In an oil-filled motor, a fixed tube in the magnetic gap keeps the rotor's oil from the stator's. Positions are in mm along the shaft from the first of two shoulders.
- Shoulders at 0 and 139; the tube lies between them.
- Spigots 74 across reach inward from both, to 12 and from 127.3. Each has a 2 mm O-ring in a groove 1.5 deep, at 6 and 133.
- Stator bore 76, from 16 to 106.
- Rotor 73 across, from 14 to 108, at 1,400 rpm.
- The stator's oil may stand up to 0.7 bar above the rotor's.
- The alternating field passes through the tube and must not heat it.
- The O-rings enter blind at assembly and must not be cut.
- Needed: 300 a year.

Only 1.5 mm lies between rotor and stator, and the tube must not conduct, or the field would drive eddy currents in it. Phenolic laminate tube, turned to size, meets both.

The outside is 75.8 mm, which slides into the stator with 0.1 mm a side. A wall of 0.8 mm leaves 0.6 mm of oil round the rotor. Pressure from outside is the critical case, as the stator backs the tube only against bulging outward. With E taken as 7 GPa, a thin tube held at its O-rings buckles at 2.6 × 7,000 × (0.8/75)^2.5 / 1.64 = 0.13 MPa. That is 1.3 bar against 0.7, and still to be tested.

The length of 138.6 mm leaves 0.4 mm between the shoulders, so the tube is never squeezed endwise. Both mouths open by 0.6 mm a side over 2.2 mm, a 15° lead-in that presses the O-rings down gently.

The model, in CadQuery:

```python
"""Diaphragm. z = 0 on the tube's end, 0.2 mm past the first shoulder; the _X positions count from 10 mm before that shoulder."""

import cadquery as cq

PLATE_SPIGOT_L = 10
DIAPHRAGM_D = 75.8
DIAPHRAGM_WALL = 0.8
DIAPHRAGM_SEAT_L = 12
DIAPHRAGM_PLAY = 0.2
DIAPHRAGM_LEAD = (0.6, 2.2)
FRONT_X = 137
DIAPHRAGM_X = PLATE_SPIGOT_L + DIAPHRAGM_PLAY
DIAPHRAGM_L = FRONT_X + DIAPHRAGM_SEAT_L - DIAPHRAGM_PLAY - DIAPHRAGM_X

bore = DIAPHRAGM_D / 2 - DIAPHRAGM_WALL
diaphragm = (
    cq.Workplane("XZ")
    .polyline(
        [
            (bore + DIAPHRAGM_LEAD[0], 0),
            (DIAPHRAGM_D / 2, 0),
            (DIAPHRAGM_D / 2, DIAPHRAGM_L),
            (bore + DIAPHRAGM_LEAD[0], DIAPHRAGM_L),
            (bore, DIAPHRAGM_L - DIAPHRAGM_LEAD[1]),
            (bore, DIAPHRAGM_LEAD[1]),
        ]
    )
    .close()
    .revolve(360, (0, 0), (0, 1))
)

result = diaphragm
```
